A camera on a model car's windscreen is washed with water and then dried with air by one small nozzle unit. Design that unit.

- Datum: its M3 fixing screw, which comes up through the flat screen.
- The lens's centre is 113.5 mm from the screw and 26 mm above the screen. Both streams must meet there.
- Water and air arrive separately, each through a check valve with a 5 mm spigot 4 mm long, glued in. They must not mix inside.
- The unit stands in front of the camera, so it should stay well below the lens's centre.
- Supply: water near 3.8 bar, air near 5.1 bar. Each supply valve has 2 mm² of opening and feeds one other nozzle too. Air use may reach a third of a litre a second.
- Two units a year, in a dry room.

Two separate channels that turn inside a block the size of a thumbnail are awkward to drill and easy to print, so the head is resin printed. It measures 14 x 20 x 14 mm, which keeps its top 12 mm below the lens's centre.

The spigots enter 5.1 mm sockets in opposite sides, so the tubes leave sideways rather than upward. Each channel turns forward and ends in its own jet, 4.5 mm off the middle. Both rise about 10 degrees and turn in 2.4 degrees, to meet at the lens.

The water jet is 0.7 mm and the air jet 0.6 mm. Two nozzles then open 0.77 and 0.57 mm² behind a 2 mm² valve, so the pressure drops at the jets. The air jet passes about 0.28 l/s. Each fine hole is only some 1.6 mm long before a 2 mm mouth, so a hand-held drill can clear it.

A slot from the back holds a captive M3 nut, because a thread in resin would wear.

CAD program (OpenSCAD, mm):

```openscad
// Far head. Its base lies on the screen at z = 0, and x points toward the lens. The origin is the middle of the base, 3 mm ahead of the fixing screw.

$fn = 96;
eps = 0.01;

CAMERA = [50, 32, 38];
LENS_H = 4;
SPACER_L = 10;
SCREEN_CAMERA_S = 245;
SCREEN_CAMERA_Y = [-188, 215];
SCREEN_HEADS = [[222, -115], [186, 335]];  // up the slope, across
HEAD = [14, 20, 14];
HEAD_PORT_X = -1;
HEAD_SCREW_X = -3;
HEAD_JET_X = 4;
HEAD_JET_Y = 4.5;
HEAD_JET_Z = 6.5;
HEAD_JET_MOUTH = [2, 2.4];  // mouth: size, its floor's distance from the jet's start, which lies 0.8 inside the gallery
LIQUID_JET_D = 0.7;
SCREEN_AIR_JET_D = 0.6;
X = [1, 0, 0];
Y = [0, 1, 0];
Z = [0, 0, 1];
SIDES = [-1, 1];  // water, air

SCREEN_LENSES = [for (y = SCREEN_CAMERA_Y) [SCREEN_CAMERA_S, y + CAMERA[2] / 2 + LENS_H]];
FAR_AIM = [norm(SCREEN_HEADS[1] - SCREEN_LENSES[1]) + HEAD_SCREW_X, 0, SPACER_L + CAMERA[1] / 2];

length = HEAD[0];
width = HEAD[1];
height = HEAD[2];
mouth = HEAD_JET_MOUTH[0];
floor_distance = HEAD_JET_MOUTH[1];
chamfer = 3;
fillet = 2;


// A cylinder that starts at a point and runs along a direction.
module hole(at, along, d, depth) {
    translate(at)
        rotate([0, acos(along[2] / norm(along)), atan2(along[1], along[0])])
            cylinder(d = d, h = depth);
}

module body() {
    difference() {
        linear_extrude(height)
            hull() {
                for (s = SIDES)
                    translate([-length / 2 + fillet, s * (width / 2 - fillet)])
                        circle(fillet);
                translate([0, -width / 2])
                    square([length / 2, width]);
            }
        rotate([90, 0, 0])
            linear_extrude(width + 2 * eps, center = true)
                polygon([
                    [length / 2 - chamfer - eps, height + eps],
                    [length / 2 + eps, height - chamfer - eps],
                    [length / 2 + eps, height + eps]
                ]);
    }
}

difference() {
    body();
    for (s = SIDES) {
        port = [HEAD_PORT_X, s * (width / 2 + eps), HEAD_JET_Z];
        hole(port, -s * Y, 5.1, 4.2 + eps);
        hole(port, -s * Y, 2.4, width / 2 - HEAD_JET_Y + 1.1 + eps);
        hole([HEAD_PORT_X, s * HEAD_JET_Y, HEAD_JET_Z], X, 2, HEAD_JET_X - HEAD_PORT_X + 0.8);
        start = [HEAD_JET_X, s * HEAD_JET_Y, HEAD_JET_Z];
        aim = (FAR_AIM - start) / norm(FAR_AIM - start);
        hole(start, aim, s > 0 ? SCREEN_AIR_JET_D : LIQUID_JET_D, length);
        hole(start + aim * floor_distance, aim, mouth, length);
    }
    hole([HEAD_SCREW_X, 0, -eps], Z, 3.3, 8 + eps);
    translate([-length / 2 - eps, -2.85, 2])
        cube([length / 2 + HEAD_SCREW_X + 3.4 + eps, 5.7, 2.7]);  // for a captive M3 nut
}
```
